The mower's flail head moves sideways on a carriage, and the carriage runs on two parallel rails, one above the other. Design the rail; both are the same.

The rails stand 130 mm apart, between two 10 mm lift plates whose inner faces are 598 mm apart. Each plate has a 17.5 mm hole on each rail's axis. The rails also hold the two plates at their distance. On each rail runs a carriage sleeve, 198 long and 60 mm outside, with a dry bush in each end; the bushes will be chosen to suit your rail.

The head weighs 150 kg, about 450 mm in front of the rails. It can stand up to 200 mm to either side of the carriage's middle. Lifted, it pulls one rail and pushes the other. Allow twice that for jolts. Travel is 400 mm at 80 mm/s, in wet grass and grit. Yearly need: 600.

The head's moment is 1.47 kN x 0.45 m = 0.66 kNm. Over 130 mm between the rails, each takes 5.1 kN. The worst pose has the carriage about 140 mm to one side and the head 200 mm to the other. One plate then carries 5.1 x 360 / 598 = 3.1 kN, and at the nearer bush, 360 mm away, the rail is bent with 1.1 kNm.

A 40 mm round bar then sees 176 MPa, or about 350 with jolts. Normalised C45 yields at about 305 and won't do; quenched and tempered, it holds 430 at this size, which leaves a factor of 1.2. A 30 mm bar would see about 415 MPa before any jolt. The 40 mm bar still leaves room in a 60 mm sleeve for a thin bush.

I use ground C45 bar, quenched and tempered, so the running surface needs no turning. It is sawn a little too long, and both ends are faced square to 598 ± 0.1 mm, as a saw cut is too rough to set the plates' distance. Each end is tapped M16, 30 deep; a bolt through the lift plate pulls the plate against the rail's flat end, which sets the distance. Hard chrome of 20 µm keeps rust and grit from roughening the surface that the dry bushes run on.

Each end has a lead-in, 3 mm long at 15 degrees to the axis, with its edges rounded to 1 mm; it is turned when the end is faced. A sharp end as wide as the rail would cut the bushes' lining when the rail is pushed through them; this one starts 1.6 mm clear of it all round. The plate still bears on a flat 36.9 mm across. At the end of travel the sleeve meets the plate, and up to 3 mm of a bush then stands over the lead-in and carries nothing there.

The model, in CadQuery:

```python
"""Shift rail."""

import math
import cadquery as cq

ARM_IN = 299
RAIL_D = 40

d = RAIL_D
half = ARM_IN
thread = 16
depth = 30
lead, edge = 3, 1  # the length of the lead-in for the bushes, and the radius of its edges

r = d / 2
end = r - lead * math.tan(math.radians(15))

result = (
    cq.Workplane("XZ")
    .polyline([
        (0, -half), (end, -half), (r, lead - half),
        (r, half - lead), (end, half), (0, half)])
    .close()
    .revolve(360, (0, 0, 0), (0, 1, 0))
    .edges("%CIRCLE").fillet(edge)
    .faces(">Z").workplane().hole(thread, depth)
    .faces("<Z").workplane().hole(thread, depth)
)
```
